- Carries current from one AAA cell's minus end, through a coil spring, to a soldered lead.
- Datum: where the cell's axis meets the end wall of a plastic battery bay. The bay's floor is 5.3 mm from the axis.
- Spring: 0.4 mm wire, 4.2 mm outside, 3.4 mm inside. It must sit on the axis and be soldered. It pushes with 2.5 to 3.9 N.
- Ribs on the floor leave a 1 mm gap in front of the end wall. They stand 3 mm high, with 7.8 mm clear between them.
- Width available about the axis: 5.1 mm on one side, 5.6 mm on the other.
- Height available: the bay's door shuts 10.7 mm from the floor, 5.4 mm from the axis.
- The floor is 1.2 mm thick, like the end wall, with a slot 2.8 x 1 mm against the end wall. The lead, 0.9 mm over its insulation, is soldered beyond it.
- Current: 40 mA, at most 0.2 A.
- Dry rooms; 200,000 a year.

The current is small, so plain DC01 steel serves and costs less than a copper alloy. The terminal is stamped from 0.4 mm strip and nickel-plated afterwards, which also covers the cut edges and keeps contact resistance low.

The plate is 10 mm wide and 10.3 mm high, so both edges lie behind the floor ribs. The end wall takes the spring's push.

A collar, 3.1 mm across and 0.7 mm high, is drawn up on the cell's axis. It fits inside the spring with 0.15 mm per side and centres it for soldering.

A 2.4 mm wide tag passes through the floor's slot and is bent over the end wall, which locks the terminal without a fastener. The tag runs on 4 mm past the bend, so its 1 mm solder hole lies clear of the plastic.

The model, in CadQuery:

```python
"""Minus terminal, drawn as fitted: its tag goes through the slot straight and is bent then.

Its origin is on the end wall, at the plate's edge by the door, 5 mm from the cell's axis; x runs toward the bay's floor, z toward the cell.
"""

import cadquery as cq

BAY_FLOOR = -16.8
BAY_T = 1.2
CELL_Z = -22.1
STRIP_T, CONTACT_H, CONTACT_W, CONTACT_CORNER = 0.4, 10.3, 10, 0.6     # contacts
SPIGOT_D, SPIGOT_H = 3.1, 0.7   # the spigot centres a spring, whose end coil is soldered to the plate
TAG_W, TAG_L, TAG_R, TAG_HOLE = 2.4, 4, 0.3, 1      # a terminal's tag is soldered 2 clear of the bay's wall
CONTACT_X = CONTACT_H + CELL_Z - BAY_FLOOR  # the cell's axis on a contact
TAG_ROOT = CONTACT_H + BAY_T

t = STRIP_T
tag_end = -TAG_R - TAG_L

tag = (
    cq.Workplane("XZ")
    .moveTo(1, 0)
    .lineTo(TAG_ROOT, 0)
    .tangentArcPoint((TAG_ROOT + TAG_R, -TAG_R), relative=False)
    .lineTo(TAG_ROOT + TAG_R, tag_end)
    .lineTo(TAG_ROOT + TAG_R + t, tag_end)
    .lineTo(TAG_ROOT + TAG_R + t, -TAG_R)
    .tangentArcPoint((TAG_ROOT, t), relative=False)
    .lineTo(1, t)
    .close()
    .extrude(TAG_W / 2, both=True)
    .faces("<Z").edges("|X").fillet(CONTACT_CORNER)
)
tag_hole = (
    cq.Workplane("YZ", origin=(TAG_ROOT, 0, tag_end + TAG_HOLE))
    .circle(TAG_HOLE / 2)
    .extrude(TAG_R + 2 * t)
)

spigot = cq.Workplane("XY", origin=(CONTACT_X, 0, 0)).circle(SPIGOT_D / 2).extrude(t + SPIGOT_H)
bore = cq.Workplane("XY", origin=(CONTACT_X, 0, 0)).circle((SPIGOT_D - t) / 2).extrude(t + SPIGOT_H)

result = (
    cq.Workplane("XY")
    .box(CONTACT_H, CONTACT_W, t, centered=(False, True, False))
    .edges("|Z").fillet(CONTACT_CORNER)
    .union(tag.cut(tag_hole))
    .union(spigot)
    .cut(bore)
)
```
